Three levers in a spinning head press carbide tips on a wire to scrape off its enamel. Centrifugal force must close them. Design the lever. Radii are from the spin axis, lengths from the pivot.

- Pivot: a 2 mm pin across a 4.05 mm wide slot, at radius 6.5 mm.
- Open, the lever rests on the slot floor's rear edge, at radius 4.5 mm, 18.5 mm behind. Further forward the floor lies deeper.
- It closes by swinging 3.4 degrees, nose inward.
- The tail pushes a sliding 45 degree cone, of radius 11.05 mm at 20.5 mm behind and narrowing rearward. A hub face stands at 23.3 mm.
- The tip weighs 0.6 g, centred 19.4 mm ahead at radius 3.5 mm. Its seat, 4 mm long and 2.5 mm wide, starts 17.5 mm ahead at radius 5.5 mm.
- At 10,000 rpm the edge, 18.5 mm ahead, needs 7 N. A spring takes 8 N mm.
- The wire pulls forward with up to 20 N.
- Dry, dusty; 15,000 a year.

Centrifugal force closes the lever only if its tail outweighs nose and tip, so the depth changes along its length. It is C45 steel, heavy enough for a flyweight and easy to braze.

Each arm is sawn 44.5 mm long from 5 × 4 mm bright flat bar, then milled. The drawn sides stay as they are and run in the slot with 0.05 mm of play.

- The tail keeps the full 5 mm and the nose is cut to 3 mm. Summed as mass × radius × distance from the pin, the tail then leads by about 0.125 kg mm². At 1,047 rad/s the edge gets (0.125 × 1,047² / 1,000 − 8) / 18.5 = 7 N. With a 5 mm nose the lead would almost vanish.
- Round the pin the arm is 4 mm deep, which leaves 1 mm of steel on each side of the 2.03 mm hole. At 3 mm the hole would break out.
- The tail's outer corner has a 2 mm radius, to slide on the cone as the arm tilts.
- A rebate 1 mm deep and 4 mm long seats the tip, and its shoulder locates it.

The model, in OpenSCAD:

```openscad
// Blade arm. About its pivot, X outward. The nose is thinned to keep it light; the rounded tail bears in the cone ring.

$fn = 96;

PIN_D = 2;
PIN_PLAY = 0.03;
ARM_W = 4;
ARM_H = 5;
ARM_UNDER = -2;
NOSE_H = 3;
EYE_H = 4;
STEP_R = 0.762;
ARM_FRONT = -21.5;
EYE_FROM = -4;
EYE_TO = 2.5;
ARM_END = 23;
TAIL_R = 2;
ARM_TOP = ARM_UNDER + ARM_H;
TIP_L = 4;
SEAT_DEPTH = 1;

nose = ARM_UNDER + NOSE_H;
eye = ARM_UNDER + EYE_H;
seat = ARM_UNDER + SEAT_DEPTH;

// Points of a quarter-circle or other arc, from angle a0 to a1
function arc(centre, r, a0, a1, n = $fn / 4) =
    [for (i = [0 : n]) let (a = a0 + (a1 - a0) * i / n) centre + r * [cos(a), sin(a)]];

module outline() {
    difference() {
        polygon(concat(
            [[ARM_UNDER, ARM_END], [ARM_UNDER, ARM_FRONT + TIP_L], [seat, ARM_FRONT + TIP_L],
             [seat, ARM_FRONT], [nose, ARM_FRONT]],
            arc([nose + STEP_R, EYE_FROM - STEP_R], STEP_R, 180, 90),
            [[eye, EYE_FROM]],
            arc([eye + STEP_R, EYE_TO - STEP_R], STEP_R, 180, 90),
            [[ARM_TOP, EYE_TO]],
            arc([ARM_TOP - TAIL_R, ARM_END - TAIL_R], TAIL_R, 0, 90)
        ));
        circle(d = PIN_D + PIN_PLAY);
    }
}

module arm() {
    rotate([90, 0, 0])
        linear_extrude(height = ARM_W, center = true)
            outline();
}

arm();
```
